Rain and wash water must stay off the electronics in a drone's nose, and the cover over them, 500 a year, also carries a scanning radar module of about 0.7 kg. Datum: the front cross beam's middle, level with the equipment tray. M4 supports end 105 mm up at 36 mm either side: pillars 35 and 122 mm ahead, and posts 9 mm before and behind. The radar module stands 99 mm ahead on two M4 screws 25 mm either side, its cable between them. Hinge brackets offer M4 threads 57 mm up, 188 either side and 18 ahead. The tray has a nut for each cheek, in a face 117 either side, 127 ahead and 12.6 below. A forward radar, 60 mm wide and reaching from 12 to 98 mm up, ends 157 ahead and looks out through the cover's front, where a panel of 70 by 127 mm is glued on. Antenna masts, 64 mm across at the foot and 66 at the top, rise 168 either side and 18 behind. The tank's face is 66 mm behind, and the rotors shake everything at 21 to 28 Hz, and with their two blades each at 42 to 56 Hz as well.

The shape is a hump with two cheeks, and ribs, lugs and openings all have to come with it, so I mould it in PC-ABS with 20% glass fibre and 2.5 mm walls, and paint it.

The radar sits in a valley between two ridges, low and close to the supports. Its screws miss the pillars, so ribs 8 mm deep under the valley carry the load across to them. Eight screws on pillars and posts hold the top, a lug at each rear corner stands on the hinge bracket, and a screw through each cheek stops the lower edge from swinging. In plain PC-ABS, and on the present supports, that keeps the nose clear of the rotors' speed but not of their blades' beat: it sways at 52 Hz and nods at 62. With the glass, whose fibres lie all ways in a moulded wall, the plastic has about 4.3 GPa instead of 2.4, so the cover is 1.8 times as stiff. I ask the supports' designer for the same gain in sway and 1.3 times in nodding, within 50 g: posts 10 mm thick instead of 8, and channels under the tray 25 mm deep instead of 20, each gain about 1.9 times in sway. The glass adds 60 g to the cover's 640, so with the radar module 1.34 kg becomes 1.45, 8% more. The nose then sways at 52 × √(1.8 / 1.08) = 67 Hz and nods at 62 × √(1.3 / 1.08) = 68, a fifth above the beat. Without the stiffer supports the sway can still fall within it.

The glass has its price: the cover is less tough in a knock, and its front passes the forward radar's beam differently. That radar has to be tried behind a 2.5 mm sheet of the filled plastic, with the panel on it, before the mould is cut.

Round each mast the opening runs out through the rear wall. A closed hole there would leave a thin web that fills badly and breaks. The lower edge drops over the front of the tray and steps up over the frame; where the mould's halves shut on each other, the steps lean 3.5°. Most inside corners are rounded 1.2 mm. The sprue stands where the cable hole is drilled afterwards.

The flanks beside the ridges are closed. A vent slot in each, about 7 by 39 mm, would be open to the front and side, so driven rain and a wash jet would get through to the electronics, and each slot would need a slide in the mould. Air passes from the open underside to the gaps round the masts.

The part in CadQuery (millimetres):

```python
"""Nose cowl. x to port, y aft, z up; the brief's datum lies at (0, -273, 560.5)."""

import math
import cadquery as cq

BOTH = RIDGES, HOLLOWS = (1, -1)
MID_Y = 27
MID_Z = 548
BEAM_X = 183
PIN_DY = 258
PIN_DZ = 33.5
FORK_WEB = 10
FORK_H = 72
CROSS_Y = 42
WALL, VALLEY, RECESS_Y, NOSE_FOOT, COWL_SILL = 2.5, 668, -438, 510, 621
HULL_FOOT = NOSE_FOOT - 20  # the hull ends flat here, below all that is kept of it
BLEND, RIB_BLEND, SHUT_OFF = 1.2, 0.8, 3.5  # in all mouldings: the radius of inside corners and of rib roots, and the lean of edges where the mould's halves shut on each other
DOME_Y = -372
BOARD_BOLT = (36, 9.5)
KEEL_X = BOARD_BOLT[0]
NOSE_ROOT = MID_Y - PIN_DY - CROSS_Y
PILLARS = [(s * KEEL_X, y) for y in (-395, -308) for s in BOTH]  # the cowl stands on them
COWL_POST_BOLT = 9
LUG_Y = 60
VALLEY_RIB = (1.8, 8)
CHEEK_SCREW = (118, 548)
HOOD_BOLTS = [(s * 25, DOME_Y) for s in BOTH]
MAST_AT = (168, -255)
MAST_WAY, COWL_END_X = 67, 152  # the cowl's opening round a mast, at its foot, and the end of its rear wall
MAST_Z = MID_Z + PIN_DZ + FORK_H / 2


def tan(a):
    return math.tan(math.radians(a))


def turning(points):
    """Positive if the corners run anticlockwise."""
    return sum(a[0] * b[1] - b[0] * a[1] for a, b in zip(points, points[1:] + points[:1]))


def outline(points, plane="XY", origin=(0, 0, 0)):
    """A closed wire from corners (x, y) or (x, y, radius)."""
    if turning(points) < 0:
        points = points[::-1]
    corners = [cq.Vector(p[0], p[1], 0) for p in points]
    stops = []
    for i, (p, b) in enumerate(zip(points, corners)):
        r = p[2] if len(p) > 2 else 0
        if not r:
            stops.append((b, None, b))
            continue
        u = (corners[i - 1] - b).normalized()
        v = (corners[(i + 1) % len(corners)] - b).normalized()
        half = u.getAngle(v) / 2
        reach = r / math.tan(half)
        stops.append((b + u * reach, b + (u + v).normalized() * (r / math.sin(half) - r), b + v * reach))
    here = stops[-1][2]
    path = cq.Workplane(plane, origin=origin).moveTo(here.x, here.y)
    for a, mid, b in stops:
        if (a - here).Length > 1e-5:
            path = path.lineTo(a.x, a.y)
        if mid is not None:
            path = path.threePointArc((mid.x, mid.y), (b.x, b.y))
        here = b
    return path.close()


def oblong(x0, x1, y0, y1, r=0):
    return [(x0, y0, r), (x1, y0, r), (x1, y1, r), (x0, y1, r)]


def mirrored(half):
    """The corners of a half outline, and their images across x = 0."""
    return half + [(-p[0], *p[1:]) for p in half[::-1] if p[0]]


def prism(points, z0, z1, draft):
    """The outline at z0, carried to z1; with draft it narrows on the way."""
    solid = outline(points).extrude(abs(z1 - z0), taper=draft)
    if z1 < z0:
        solid = solid.mirror("XY")
    return solid.translate((0, 0, z0))


def flared(points, z0, z1, draft):
    """The outline at z0, widening by the draft up to z1."""
    grow, wide = (z1 - z0) * tan(draft), []
    turn = 1 if turning(points) > 0 else -1
    for a, b, c in zip(points[-1:] + points[:-1], points, points[1:] + points[:1]):
        u = cq.Vector(b[0] - a[0], b[1] - a[1], 0).normalized()
        v = cq.Vector(c[0] - b[0], c[1] - b[1], 0).normalized()
        p = cq.Vector(b[0], b[1], 0) + (u + v).cross(cq.Vector(0, 0, 1)) * (turn * grow / (1 + u.dot(v)))
        wide.append((p.x, p.y, b[2] + math.copysign(grow, turn * u.cross(v).z) if len(b) > 2 and b[2] else 0))
    return prism(wide, z1, z0, draft)


def post(d, x, y, z0, z1, draft):
    """A cone, d across at z0, that narrows by the draft towards z1."""
    h = abs(z1 - z0)
    return cq.Workplane(obj=cq.Solid.makeCone(d / 2, d / 2 - h * tan(draft), h, cq.Vector(x, y, z0), cq.Vector(0, 0, z1 - z0)))


def behind(body, at, normal):
    """What is left of the body behind a plane."""
    return body.cut(cq.Workplane(cq.Plane(at, normal=normal)).box(6000, 6000, 6000, centered=(True, True, False)))


def faceted(facets, radius, inset=0):
    """The convex body behind facets (point, outward normal), with round edges and a flat foot; inset gives the same body less a wall."""
    core = cq.Workplane().box(1800, 1800, 2400).translate((0, 0, 300))
    for at, normal in facets:
        normal = cq.Vector(normal).normalized()
        core = behind(core, cq.Vector(at) - normal * radius, normal)
    shells = core.solids().val().shell([], radius - inset).Shells()
    body = cq.Workplane(obj=cq.Solid.makeSolid(max(shells, key=lambda s: s.Area())))
    return behind(body, (0, 0, HULL_FOOT), (0, 0, -1))


def creases(part, sense):
    """The edges at which its faces meet at an angle: its RIDGES, or its HOLLOWS."""
    solid, found = part.solids().val(), []
    for edge in solid.Edges():
        if edge.Length() <= 0.01:
            continue
        middle = edge.positionAt(0.5)
        normals = [face.normalAt(middle).normalized() for face in edge.ancestors(solid, "Face").Faces()]
        a, b = normals[0], normals[-1]
        if a.getAngle(b) > math.radians(3):
            # just across the edge there is material only in a hollow
            hollow = solid.isInside(middle + (b - a).normalized() * 0.02)
            if hollow == (sense == HOLLOWS):
                found.append(edge)
    return found


def sides(*facets):
    """Each facet, and its image across x = 0."""
    return [tuple(cq.Vector(s * v.x, v.y, v.z) for v in map(cq.Vector, facet)) for facet in facets for s in BOTH]


HUMP = sides(((87, -222, 744), (1, -0.11, 0.25)), ((95, -408, 640), (1, -0.74, 0.025))) + [
    ((0, -222, 745), (0, -0.14, 1)), ((0, -424, 716), (0, -1, 0.72)), ((0, -452, 676), (0, -1, 0.02)),
    ((0, -215, 616), (0, 1, 0.03)), ((0, 0, 450), (0, 0, -1))]
CHEEK_FRONT = cq.Vector(180, -366, NOSE_FOOT), cq.Vector(0.62, -1, 0.07).normalized()
CHEEKS = sides(((181, 0, NOSE_FOOT), (1, 0, 0.045)), ((171, -346, 650), (0.1, -0.24, 1)), CHEEK_FRONT, ((171, -356, 634), (0.5, -0.85, 0.8))) + [
    ((0, -217, 616), (0, 1, 0.03)), ((0, -420, 600), (0, -1, 0.05)), ((0, 0, 450), (0, 0, -1))]
FLARE = sides(((199, 0, NOSE_FOOT), (1, 0, 0.045)), ((180, -330, NOSE_FOOT), (0.75, -1, 0.06))) + [
    ((0, -300, 612), (0, -0.3, 1)), ((0, -280, 0), (0, 1, 0)), ((0, -345, 0), (0, -1, 0)), ((0, 0, 450), (0, 0, -1))]
CHEEK_RISE, CHEEK_TOP = 6, (cq.Vector(171, -346, 650), cq.Vector(0.1, -0.24, 1).normalized())


def cheek_panel(side, inset=0):
    """A raised, bevelled panel on the cheek's top."""
    at, up = CHEEK_TOP
    facets = [(at + up * CHEEK_RISE, up), (at - up * 9, -up), ((112, -320, 662), (-1, -0.2, 1)), ((164, -320, 657), (1, -0.2, 0.8)), ((160, -338, 653), (0.55, -0.9, 0.6)), ((140, -268, 672), (0.1, 0.8, 1))]
    return faceted([pair[side < 0] for pair in map(sides, facets)], 4, inset)


def cowl_hull(inset=0):
    return (
        faceted(HUMP, 8, inset)
        .union(faceted(CHEEKS, 9, inset))
        .union(faceted(FLARE, 5, inset))
        .union(cheek_panel(1, inset))
        .union(cheek_panel(-1, inset))
    )


def cowl_body(inset=0):
    """Two cheeks and a hump, with a valley for the radar module that runs down the front between two ridges."""
    valley = mirrored([(58 + inset, -236 + inset, 6 + inset), (58 + inset, -404 - inset / 3, 20 + inset), (42.5 + inset, RECESS_Y + 2, 20 - inset), (42.5 + inset, -500)])
    front = mirrored([(39 + inset, RECESS_Y - 3 + inset, 4 + inset), (39 + inset, -500)])
    body = cowl_hull(inset)
    if not inset:
        body = body.newObject(creases(body, HOLLOWS)).fillet(BLEND)
    body = body.cut(flared(valley, VALLEY - inset, 770, 1.5).faces("<Z").edges().fillet(BLEND + inset))
    body = body.cut(flared(front, 440, 700, 0.7))
    ridges = [e for e in creases(body, RIDGES) if e.positionAt(0.5).z > HULL_FOOT + 0.01]
    return body.newObject(ridges).fillet(BLEND + WALL - inset)


def cowl_notches():
    """All that lies under the cowl's lower edge: it steps up at the nose, square to each cheek, and over the frame at the back."""
    edge = [(-520, 400), (-520, NOSE_FOOT), (-299 - (COWL_SILL - NOSE_FOOT) * tan(SHUT_OFF), NOSE_FOOT), (-299, COWL_SILL), (-150, COWL_SILL), (-150, 400)]
    chin = [(-520, 500), (-520, 534), (-350, 538), (-350, 500)]
    under, nose = (outline(corners, "YZ", (-260, 0, 0)).extrude(520) for corners in (edge, chin))
    for at, normal in sides(((154, -382, NOSE_FOOT), (1, 0.62, 0.95))):
        nose = behind(nose, at, normal)
    return under.union(nose)


def mast_way(side):
    """Round a mast, and out through the rear wall, which ends square behind it."""
    (x, y), low, high = MAST_AT, COWL_SILL - 5, 720
    way = flared([(side * a, b) for a, b, _ in oblong(COWL_END_X, x + 20, y, -200)], low, high, SHUT_OFF)
    return post(MAST_WAY, side * x, y, low, high, -SHUT_OFF).union(way)


def cheek_screw(side):
    """The screw's hole in the front of a cheek."""
    (at, out), (x, z) = CHEEK_FRONT, CHEEK_SCREW
    y = at.y - (out.x * (x - at.x) + out.z * (z - at.z)) / out.y
    return cq.Vector(side * x, y, z), cq.Vector(-side * out.x, -out.y, -out.z), 4.5, WALL


COWL_HOLES = [(cq.Vector(0, DOME_Y, 750), cq.Vector(0, 0, -1), 16, 750 - VALLEY + WALL), *map(cheek_screw, BOTH)]  # at, along, diameter, depth
SEAM_X, SEAM_W, SEAM_DEPTH = 169, 1.6, 0.6


def cowl_seams():
    """Grooves from the masts over the cheeks and down their fronts."""
    return (
        cq.Workplane("XY", origin=(0, 0, 600))
        .pushPoints([(s * SEAM_X, -340) for s in BOTH])
        .box(SEAM_W, 120, 200)
        .cut(cowl_hull(SEAM_DEPTH))
    )


COWL_LUGS = [(s * (BEAM_X + FORK_WEB / 2), MID_Y - PIN_DY - LUG_Y) for s in BOTH]
COWL_POST_BOLTS = [(s * KEEL_X, NOSE_ROOT + e * COWL_POST_BOLT) for s in BOTH for e in BOTH]


def cowl_lug(x, y):
    """With a gusset up the cheek, and a foot on the hinge bracket."""
    side, wall = math.copysign(1, x), 174.5
    plate = prism([(side * a, b, r) for a, b, r in oblong(wall, abs(x) + 6, y - 7.8, y + 5.5, 1.5)], COWL_SILL, COWL_SILL + 3, 2)
    gusset = prism([(side * a, b, r) for a, b, r in oblong(wall - 1.5, abs(x) + 5, y - 7.4, y - 5, 0.6)], COWL_SILL + 2, COWL_SILL + 22, 1)
    slope = [(side * (abs(x) + 5), COWL_SILL), (side * (abs(x) + 5), COWL_SILL + 3), (side * wall, COWL_SILL + 22), (side * (wall + 0.5), COWL_SILL)]
    gusset = gusset.intersect(outline(slope, "XZ", (0, y, 0)).extrude(10))
    return plate.union(gusset).union(post(9.5, x, y, COWL_SILL + 1, MAST_Z, 3))


def valley_ribs():
    """They carry the scanning radar's screws over to the pillars."""
    (t, h), (front, rear) = VALLEY_RIB, (y for _, y in PILLARS[::2])
    plans = [oblong(-54, 54, DOME_Y + e * 13 - t / 2, DOME_Y + e * 13 + t / 2, 0.6) for e in BOTH] + [oblong(s * KEEL_X - t / 2, s * KEEL_X + t / 2, front + 5.5, rear - 5.5, 0.6) for s in BOTH]
    ribs = cq.Workplane().box(112, rear - front, WALL / 2, centered=False).translate((-56, front, VALLEY - WALL))
    for k, plan in enumerate(plans):
        ribs = ribs.union(prism(plan, VALLEY - WALL + 0.5, VALLEY - WALL - h + 0.5 * (k > 1), 1))
    roots = [e for e in creases(ribs, HOLLOWS) if e.positionAt(0.5).z > VALLEY - WALL - h + 1]
    return ribs.newObject(roots).fillet(RIB_BLEND)


def cowl_moulding():
    """In glass-filled PC-ABS, and on the stiffer supports asked for, the nose sways at 67 Hz and nods at 68; the rotors hover at 21 to 28, and their blades beat at 42 to 56."""
    cowl = cowl_body().cut(cowl_body(WALL)).cut(cowl_notches()).cut(cowl_seams())
    cowl = cowl.union(valley_ribs())
    for x, y in COWL_LUGS:
        cowl = cowl.union(cowl_lug(x, y))
    for side in BOTH:
        cowl = cowl.cut(mast_way(side))
    for x, y in PILLARS + COWL_POST_BOLTS + HOOD_BOLTS:
        cowl = cowl.cut(post(4.6, x, y, VALLEY + 1, VALLEY - 4, 1))
    for x, y in COWL_LUGS:
        cowl = cowl.cut(post(4.8, x, y, COWL_SILL + 4, MAST_Z - 1, 1))
    return cowl


result = cowl_moulding()
for at, along, d, depth in COWL_HOLES:
    result = result.cut(cq.Workplane(obj=cq.Solid.makeCylinder(d / 2, depth + 1, at - along * 0.5, along)))
```
